Where a turning tube leaves the right side of a drone's nose, rain must be kept off the bearing just inside, and the air led smoothly round the joint.

Measured from the aircraft's centre line, nose tip and parting plane:
- The tube is 20 mm across, square to the centre line, at y 175 and z -14. It turns through 90° and may not be touched. Full rotor thrust bends it up to 0.5 mm off line at 150 mm out.
- The fuselage skin lies about 116 mm out at the tube and slopes outward going aft. It is painted ASA, with a 22 mm hole for the tube.
- A collar on the tube begins 153 mm out and turns with it.
- Air comes from ahead at up to 24 m/s.
- The part carries no other load.

100 are needed a year.

This is a small streamlined body with a foot that fits a double curve, and it hardly carries load. Powder-printed PA12 gives that shape without a mould, which suits 100 a year.

Its section is a 15 mm radius round the tube, tapering to a 3 mm radius; the tail ends 56 mm behind the tube's axis. The body ends 150 mm out, which leaves 3 mm to the turning collar. The outer edge is rounded by 2 mm.

The bore is 22 mm, 1 mm clear all round. The tube bends 0.5 mm, so it never rubs. The wall round the bore is 4 mm.

The ring round the tube stays open, so this part alone does not keep all rain off the bearing: water that strikes the bare 3 mm of tube beside the collar would creep in along it. The collar's designer is therefore asked for a ring of soft closed-cell EPDM foam, 19 mm inside, 28 mm outside and 4 mm thick, on the tube and glued to the collar's face; without it the drone may not fly in rain. Squeezed to the 3 mm gap, it turns with the tube, wipes the fairing's end, which is flat for 2 mm round the bore, and closes the mouth of the bore, also when the tube bends. Nothing that stands still touches the tube itself. A mere drip edge would not do, since the air at 24 m/s presses with about 350 Pa and drives water into any open gap.

Near the skin the section widens in a blend, for a soft corner in the airflow and a broader glued foot. The underside is cut to the skin's own surface with 0.1 mm for glue, so the part sits at the right angle on the slope. It can still slide, and the bent tube leaves only 0.5 mm to spare: a close-fitting plug through the bore and the skin's hole must centre it while the glue sets.

The blend starts 10 mm under the skin's line at the tube, since below the tube the skin curves about 8 mm away from that line. From 5 mm under, the foot would miss the skin along its lower edge: a strip up to 7 mm wide would stand as much as 3 mm off it.

The part in build123d (millimetres):

```python
"""Right fairing."""

import math
from bisect import bisect
from functools import cache
from build123d import *

THRUST_Z = -14  # height of the tube's axis
SHELL = 2
BOND = 0.2
BODY = ((40, 36, 26, 44), (120, 85, 77, 77), (200, 127, 117, 97), (300, 166, 152, 115), (420, 195, 175, 129), (560, 208, 177, 137), (700, 191, 159, 131),
        (850, 145, 130, 111), (1000, 96, 101, 85), (1150, 67, 76, 59), (1350, 45, 50, 37), (1550, 31, 35, 24), (1730, 22, 23, 16))
FULLNESS = 2.1  # of the sections; 2 is an ellipse
TAIL_ROUND = 1730
TAIL_END = 1754
BLEND = ((0, 335, 854, 122, 104), (150, 365, 835, 97, 83), (250, 394, 816, 65, 59), (340, 424, 791, 42, 35), (420, 447, 779, 30.5, 17.5), (500, 462, 776, 25.2, 9.2), (560, 463, 776, 25.2, 9.2))
FILLET = 90  # how widely root and fuselage melt into each other
TILT_Y = 175
TUBE_D = 20
FAIRING_X, FAIRING_R, FAIRING_TAIL, FAIRING_BLEND = 150, 15, 56, ((-10, 10), (-1, 5), (2, 2), (5.5, -0.5))  # the blend: how far off the shell, how much wider; it starts deep, since the shell curves away below the tube
DOWN = (Align.CENTER, Align.CENTER, Align.MAX)


@cache
def curve(rows):
    """A natural cubic spline through the rows: gives their other columns at any value of the first."""
    xs, steps = [r[0] for r in rows], [b[0] - a[0] for a, b in zip(rows, rows[1:])]
    columns = []
    for ys in list(zip(*rows))[1:]:
        bends = [0.0] * len(rows)
        for _ in range(40):
            for k in range(1, len(rows) - 1):
                kink = (ys[k + 1] - ys[k]) / steps[k] - (ys[k] - ys[k - 1]) / steps[k - 1]
                bends[k] = (6 * kink - steps[k - 1] * bends[k - 1] - steps[k] * bends[k + 1]) / (2 * (steps[k - 1] + steps[k]))
        columns.append((ys, bends))

    def at(x):
        k = min(max(bisect(xs, x) - 1, 0), len(steps) - 1)
        b = (x - xs[k]) / steps[k]
        a = 1 - b
        return [a * ys[k] + b * ys[k + 1] + ((a**3 - a) * m[k] + (b**3 - b) * m[k + 1]) * steps[k] ** 2 / 6 for ys, m in columns]
    return at


body_row = curve(BODY)
blend_row = curve(tuple((-x, *rest) for x, *rest in BLEND[:0:-1]) + BLEND)


def spaced(a, b, steps):
    return [a + (b - a) * k / steps for k in range(steps + 1)]


def aerofoil(y, leading, trailing):
    u = (y - leading) / (trailing - leading)
    return 6.6 * u * (1 - u) * (abs(1 - u) + 0.02)


def fuselage_form(x, y, side):
    half, height, depth = body_row(min(max(y, BODY[0][0]), TAIL_END + 10))
    ends = (max(y - TAIL_ROUND, 0) / (TAIL_END - TAIL_ROUND)) ** 2 + (max(90 - y, 0) / 40) ** 2
    hull = height**2 * (1 - abs(x / half) ** FULLNESS - ends)
    leading, trailing, up, down = blend_row(x)
    root = up**2 * aerofoil(y, leading, trailing)
    square = max(hull, root) + FILLET**2 * math.log1p(math.exp(-abs(hull - root) / FILLET**2))
    share = math.exp((hull - square) / FILLET**2)
    return square if side > 0 else square * (share * depth / height + (1 - share) * down / up) ** 2


def edge_between(inside, near, far):
    """The last value on the way from near to far at which inside() is still positive."""
    if inside(far) > 0:
        return far
    for _ in range(26):
        middle = (near + far) / 2
        near, far = (middle, far) if inside(middle) > 0 else (near, middle)
    return near


def depth_under(form, x, y, z):
    """How far a point lies inside the skin."""
    side = 1 if z >= 0 else -1
    square = form(x, y, side)
    return (square - z * z) / math.hypot((form(x + 0.01, y, side) - square) / 0.01, (form(x, y + 0.01, side) - square) / 0.01, 2 * z, 1e-6)


def hull(front, back, gap):
    """The room inside the fuselage between two stations, gap smaller all round."""
    rings = []
    for y in spaced(front, back, 4):
        turns = [(math.cos(t), math.sin(t)) for t in spaced(0, 2 * math.pi, 36)[:-1]]
        radii = [edge_between(lambda r: depth_under(fuselage_form, r * c, y, r * s) - gap, 5, 200) for c, s in turns]
        rings.append(Wire([Edge.make_spline([(r * c, y, r * s) for r, (c, s) in zip(radii, turns)], periodic=True, parameters=list(range(37)))]))
    return Solid.make_loft(rings)


ACROSS = Plane.YZ.location  # a place whose own z runs along the span, as the tube does
TILT = Pos(0, TILT_Y, THRUST_Z)


def bore(places, d, depth, above=0.0):
    """A hole down from each place of the part being built."""
    with Locations(*[(p if isinstance(p, Location) else Pos(*p)) * Pos(0, 0, above) for p in places]):
        Cylinder(d / 2, depth + above, align=DOWN, mode=Mode.SUBTRACT)


def fairing_outline(wider):
    with BuildSketch() as sketch:
        with BuildLine():
            CenterArc((TILT_Y, THRUST_Z), FAIRING_R + wider, 0, 360)
            CenterArc((TILT_Y + FAIRING_TAIL - 3, THRUST_Z), 3 + wider, 0, 360)
        make_hull()
    return sketch.face()


@cache
def make_left_fairing():
    (y0, x0), (y1, x1) = ((y, edge_between(lambda x: depth_under(fuselage_form, x, y, THRUST_Z) + SHELL, 0, 200)) for y in (TILT_Y - FAIRING_R, TILT_Y + FAIRING_TAIL))
    slope = (x1 - x0) / (y1 - y0)
    on_shell = lambda off: Matrix([[1, slope, 0, x0 + off - slope * y0], [0, 1, 0, 0], [0, 0, 1, 0], [0, 0, 0, 1]])
    with BuildPart() as part:
        with BuildSketch(Plane.YZ.offset(90)):
            add(fairing_outline(0))
        extrude(amount=FAIRING_X - 90)
        fillet(part.faces().sort_by(Axis.X)[-1].edges(), 2)
        add(Solid.make_loft([(ACROSS * fairing_outline(wider)).outer_wire().transform_geometry(on_shell(off)) for off, wider in FAIRING_BLEND]))
        add(hull(TILT_Y - 40, TILT_Y + FAIRING_TAIL + 20, -SHELL - BOND / 2), mode=Mode.SUBTRACT)
        bore([TILT * Pos(FAIRING_X, 0, 0) * ACROSS], TUBE_D + 2, 70)
    return part.part


left = make_left_fairing()

with BuildPart() as part:
    add(left)
    mirror(about=Plane.YZ, mode=Mode.REPLACE)

result = part.part
```
